Two of these close the hub motors of each floor-scrubbing robot, 2,000 a year, and keep wash water out. Measure from the drum's open face, outward positive. The drum is 130 mm across with a 114 mm bore, and has six M4 threads on a 122 mm circle. The cover turns on a standing 25 mm axle through a 25 × 37 × 7 bearing, which lies from −6 to +1 mm and takes 440 N. A 25 × 35 × 7 shaft seal lies from 10 to 17. A brake disc bolts to a face at 17 with three M4 screws on a 50 mm circle and brings 18 N m. The brake's own seal rubs on a 60 mm diameter between 8 and 16. An encoder ring of 50 mm bore must run true from −7 to −4. A 1.5 mm O-ring cord seals the joint with the drum.

Bearing, seals and encoder must all run true to the drum, so the piece is turned from 6061-T6 bar, with the spigot and the bearing's seat in one chucking. The spigot is 113.94 mm in the 114 bore and 4 mm long. Its groove is 1.15 mm deep, which squeezes the O-ring by about a fifth.

The bearing's seat is 0.025 mm under 37, because aluminium grows away from a steel ring as the motor warms. A short 50 mm rim beside it centres the encoder ring.

The 5 mm flange passes the brake's torque to six screws: 18 / (6 × 0.061) = 49 N each. The three on the 50 mm circle see 240 N each, so their threads go 9 mm deep into the solid hub. The hub's 60 mm outside is the brake seal's track. Bare aluminium would wear under the lip, so this track needs hard anodising.

The model, in build123d:

```python
"""Wheel cover. The drum's open face lies at z = 56 (WHEEL_W), and z rises outward."""

import functools
import math
from build123d import *

EDGE_BREAK = 0.3  # on cut edges that a hand meets
WHEEL_W = 56
DRUM_D = 130
ROTOR = (114, 102, 15, 48)
INNER_BEARING = (25, 37, 7, 50)
SEAL = (25, 35, 7, 66)
COVER_T, COVER_HUB, COVER_BOLT_R, COVER_SPIGOT, COVER_BORE = 5, (60, 73), 61, 4, 32
O_GROOVE = (53, 55, 1.15)
M4_DEPTH = 10.5
SEAT_TIGHT = 0.025
BRAKE_DISC_R = 25


def sin(angle):
    return math.sin(math.radians(angle))


def cos(angle):
    return math.cos(math.radians(angle))


def rounded(*corners):
    """A polygon through corners (x, y) or (x, y, radius)."""
    points = [c[:2] for c in corners]
    if sum(a[0] * b[1] - a[1] * b[0] for a, b in zip(points, points[1:] + points[:1])) < 0:
        points.reverse()
    with BuildSketch() as outline:
        Polygon(*points, align=None)
        for corner in corners:
            if len(corner) > 2:
                fillet(outline.vertices().sort_by_distance((*corner[:2], 0))[0], corner[2])
    return outline.sketch.face()


def rod(place, d, z0, z1):
    return place * Solid.make_cylinder(d / 2, z1 - z0, Plane.XY.offset(z0))


def turned(*profile):
    """A solid about z from corners (radius, z)."""
    with BuildPart() as solid:
        with BuildSketch(Plane.XZ):
            add(rounded(*profile))
        revolve(axis=Axis.Z)
    return solid.part


def ring_of(radius, count, start=0):
    return [(radius * cos(start + 360 * k / count), radius * sin(start + 360 * k / count)) for k in range(count)]


def blind_hole(place, d, depth, core):
    """A tapped hole that goes in against the place's z, with its drill's run-out and point."""
    tip = depth + core * 0.3
    return place * turned((0, 2), (d / 2, 2), (d / 2, -depth + 1.5), (core / 2, -depth + 1.5), (core / 2, -depth), (0, -tip))


def cover_faces():
    """Corners (radius, z) of the motor's cover, each row from an end face inward: spigot side, hub side, bearing seat, seal seat."""
    (_, seat, width, start), (_, seal, _, seal_z), (hub, end) = INNER_BEARING, SEAL, COVER_HUB
    seat, spigot, back, lip, face = seat - SEAT_TIGHT, ROTOR[0] / 2 - 0.03, WHEEL_W + COVER_T, COVER_BORE / 2, WHEEL_W - COVER_SPIGOT
    return ([(25, start), (25, face), (spigot - 0.3, face), (spigot, face + 0.3), (spigot, WHEEL_W), (DRUM_D / 2, WHEEL_W)],
            [(hub / 2 - 0.5, end), (hub / 2, end - 1), (hub / 2, back), (DRUM_D / 2 - EDGE_BREAK, back), (DRUM_D / 2, back - EDGE_BREAK)],
            [(seat / 2 + 0.5, start), (seat / 2, start + 0.5), (seat / 2, start + width), (lip, start + width)],
            [(seal / 2 + 0.5, end), (seal / 2, end - 0.5), (seal / 2, seal_z), (lip, seal_z)])


@functools.cache
def make_wheel_cover():
    (spigot_side, hub_side, bearing_seat, seal_seat), back, end = cover_faces(), WHEEL_W + COVER_T, COVER_HUB[1]
    with BuildPart() as cover:
        add(turned(*spigot_side, *hub_side[::-1], *seal_seat, *bearing_seat[::-1]))
        add(ring_piece(2 * (spigot_side[3][0] - O_GROOVE[2]), DRUM_D, *O_GROOVE[:2]), mode=Mode.SUBTRACT)
        add([rod(Pos(*at), 4.5, WHEEL_W, back) for at in ring_of(COVER_BOLT_R, 6)], mode=Mode.SUBTRACT)
        add([blind_hole(Pos(*at, end), 4, M4_DEPTH, 3.3) for at in ring_of(BRAKE_DISC_R, 3)], mode=Mode.SUBTRACT)
    return cover.part


@functools.cache
def ring_piece(bore, outer, z0, z1):
    return turned((bore / 2, z0), (outer / 2, z0), (outer / 2, z1), (bore / 2, z1))


result = make_wheel_cover()
```
